A solar panel of 40 x 25 mm and 3.8 g has to stay on top of a toy's head, held by two equal strips, 400,000 strips a year. Children fit them without tools or liquid glue. The seat under the panel is flat plastic with three windows in a row along its middle. Measured from the panel's long centreline, the floor beside the rear two is solid from 6.7 to 12.8 mm on each side. Ridges 0.5 mm high across it leave 20.6 mm of length for each strip, and put the strips' middle 4.85 mm behind the panel's. Solder blobs 0.8 mm high hang from the panel's back over the middle window, and leads 0.6 mm thick cross a bar of the floor beneath the panel. The panel will be pressed with up to 20 N, and it sits in full sun.

Double-sided foam tape does the whole job: it sticks to seat and panel, evens out both surfaces and spreads a press. It has to be closed-cell polyethylene foam with acrylic adhesive: a dark panel gets hot in full sun, and a rubber adhesive would soften and creep. The strip is 5.5 mm wide and 20 mm long, which fits the 6.1 mm of solid floor and drops between the ridges with 0.3 mm at each end, which shows a child where it goes.

The 1 mm thickness is set by the leads under the panel. It clears their 0.6 mm where they cross the floor. The 0.8 mm solder blobs hang over a window and need none of it. Two strips give 220 mm² of hold for a 3.8 g panel. A 20 N press averages 0.09 MPa on them, but on the panel's middle it acts 4.85 mm ahead of theirs, and reaches 0.09 x (1 + 6 x 4.85 / 20) = 0.22 MPa at their front ends. The foam gives under that, but the panel lands on the 0.5 mm ridges before it can crush the leads: they are nipped by 0.1 mm at most, which their insulation takes.

A steel-rule die cuts the strips from the roll. The corners are rounded to 0.5 mm, so they don't lift as the backing is peeled.

The part in CadQuery (millimetres):

```python
"""Sponge: one strip, drawn about its own middle, which lies 9.8 mm from the panel's long centreline. X is across the panel, Y along it, and Z up from the seat."""

import cadquery as cq

SPONGE = (5.5, 20, 1)
SPONGE_CORNER = 0.5

sponge = (
    cq.Workplane("XY")
    .box(*SPONGE, centered=(True, True, False))
    .edges("|Z")
    .fillet(SPONGE_CORNER)
)

result = sponge
```
